A gas probe can turn in its seal, so an arm outside shows which way its sensor faces. Design the piece that fixes this arm to the probe's 18 mm round stem. The fitter also turns the probe by the arm, with the probe's grip eased.

Datum: the stem's axis, at the piece's mid-height. The arm's eye is centred 14 mm forward of the axis and 13.75 mm to one side. It is 12 mm in diameter, 7.5 mm thick across two flats, and cross-drilled 4.3 mm for an M4 screw. The arm runs 88 mm forward, rising 3°. A tail, 5.9 mm in diameter, runs 15 mm back from the eye's centre. The arm must not fold about its screw.

A collar on the stem starts 7 mm above the datum. The place is outdoors. Annual need: 3,000.

One screw can grip the stem and hold the arm, if it crosses both. The body is a 304 disc, 40 mm across and 12 mm high, bored 18.1 mm. That leaves 1 mm below the collar.

A 1.5 mm slit runs from the front, through the bore and on towards the back, where it leaves a 3 mm hinge. The two jaws can then close on the stem. A notch gives the eye a flat seat 10 mm from the axis. The screw passes through the eye and a 4.3 mm hole in the near jaw, and threads into the far jaw.

A 6 mm hole, tilted 3°, takes the arm's tail. It runs 9.5 mm into the body from the notch, so the arm can't fold. The metal between this hole and the bore is 1.7 mm thick.

The disc is turned from bar; notch and slit are milled, and the holes drilled.

CAD program (FreeCAD, mm):

```python
"""Pointer clamp; the pointer is the brief's arm. Origin: on the stem's axis at the lower face, 6 mm below the brief's datum. X runs forward, Z up."""

import FreeCAD as App
import Part
from FreeCAD import Vector

CLAMP_D = 40
CLAMP_BORE = 18.1
CLAMP_H = 12
SLIT = 1.5
CLAMP_TAP = 8.6
SAW_D, SAW_X = 100, 33  # the slit runs on past the bore and leaves a hinge of 3
EYE_T = 7.5
EYE_X = 14
EYE_HOLE = 4.3
NOTCH_X = 7.5
NOTCH_Y = -10
POINTER_RISE = 3
TAIL_D, TAIL_L = 6, 15  # the pointer's tail sits in a hole of the clamp, so that it can't fold about its screw
EYE = Vector(EYE_X, NOTCH_Y - EYE_T / 2, CLAMP_H / 2)
POINTER_AT = App.Placement(EYE, App.Rotation(Vector(0, 1, 0), 90 - POINTER_RISE))

clamp = Part.makeCylinder(CLAMP_D / 2, CLAMP_H)
clamp = clamp.cut(Part.makeCylinder(CLAMP_BORE / 2, CLAMP_H))
clamp = clamp.cut(Part.makeBox(CLAMP_D, CLAMP_D, CLAMP_H, Vector(NOTCH_X, NOTCH_Y - CLAMP_D, 0)))

saw = Part.makeCylinder(SAW_D / 2, SLIT, Vector(SAW_X, -SLIT / 2, CLAMP_H / 2), Vector(0, 1, 0))
clamp = clamp.cut(saw)

screw_at = Vector(EYE_X, 0, CLAMP_H / 2)
clamp = clamp.cut(Part.makeCylinder(EYE_HOLE / 2, CLAMP_D, screw_at, Vector(0, -1, 0)))
clamp = clamp.cut(Part.makeCylinder(2, CLAMP_TAP, screw_at, Vector(0, 1, 0)))  # M4 in the far jaw

tail = Part.makeCylinder(TAIL_D / 2, TAIL_L + 1, Vector(0, 0, -(TAIL_L + 1)))
clamp = clamp.cut(tail.transformed(POINTER_AT.toMatrix()))

result = clamp.removeSplitter()
Part.show(result)
```
